When the lid of a box shuts, it presses this pin down in front of a catch in the drawer; when the lid opens, a spring lifts it clear. All depths are below the lid's joint plane, on one upright axis.

- Shut, the pin's top is at depth 0. A flat, sprung plunger, arriving on the lid's arc, pushes it with 2.4 N.
- A bush with a 3.2 mm bore sits at 0.5 to 4.5 and must stop the rise after 6 mm. It is fitted last, from above.
- A spring, 4.2 mm outside and 3.5 mm inside, stands on a ledge at 29 and must be 18 mm long when shut. Its bore is 6.1 mm.
- A 3.4 mm guide hole runs from 29 to 42.
- The catch's upright face starts at 43.5; the pocket's floor is at 49. Raised, the pin must clear the catch. A drawer pushed home late lifts it by a 30 degree ramp.

A pull on the locked drawer presses 50 N sideways on the pin. 3,000 a year.

The 3.2 mm bush and the 3.4 mm guide both suit a plain 3 mm bar, so I use brass C360, sawn and turned at the ends. It needs no plating and runs dry in its bush.

At 48 mm long, the pin reaches 4.5 mm past the catch's upper edge and stays 1 mm off the pocket's floor. Raised by 6 mm, it clears the catch by 1.5 mm. Both ends are full domes: the upper one meets the plunger on its arc, the lower one climbs the ramp.

The spring needs a shoulder. A turned collar would mean thicker bar and turning down most of the length, so I cut a groove 0.55 mm wide and 1.9 mm across for a standard E-clip, 10.45 to 11 mm from the top. The clip carries the spring and meets the bush after 6 mm.

The 50 N acts about 3 mm below the guide: 150 N mm / 2.65 mm³ = 57 MPa, well within this brass.

The part in CadQuery (millimetres):

```python
"""Drawer pin."""

import math

import cadquery as cq

SKIN = 0.5  # imitation leather and cloth
JOINT_Z = 85
RIM_Z = JOINT_Z - SKIN
PIN_D = 3
PIN_L = 48
PIN_LIFT = 6
BUSH_L = 4
CLIP_T = 0.5
CLIP_GROOVE = 1.9
CLIP_SLOT = 0.55
CLIP_Z = RIM_Z - BUSH_L - PIN_LIFT - CLIP_T

r = PIN_D / 2
d = r * math.sqrt(0.5)

# both ends are domed
pin = (
    cq.Workplane("XZ")
    .moveTo(0, 0)
    .threePointArc((d, d - r), (r, -r))
    .lineTo(r, r - PIN_L)
    .threePointArc((d, r - d - PIN_L), (0, -PIN_L))
    .close()
    .revolve(360, (0, 0), (0, 1))
)

groove = (
    cq.Workplane("XY", origin=(0, 0, CLIP_Z - JOINT_Z))
    .circle(PIN_D)
    .circle(CLIP_GROOVE / 2)
    .extrude(CLIP_SLOT)
)

result = pin.cut(groove)
```
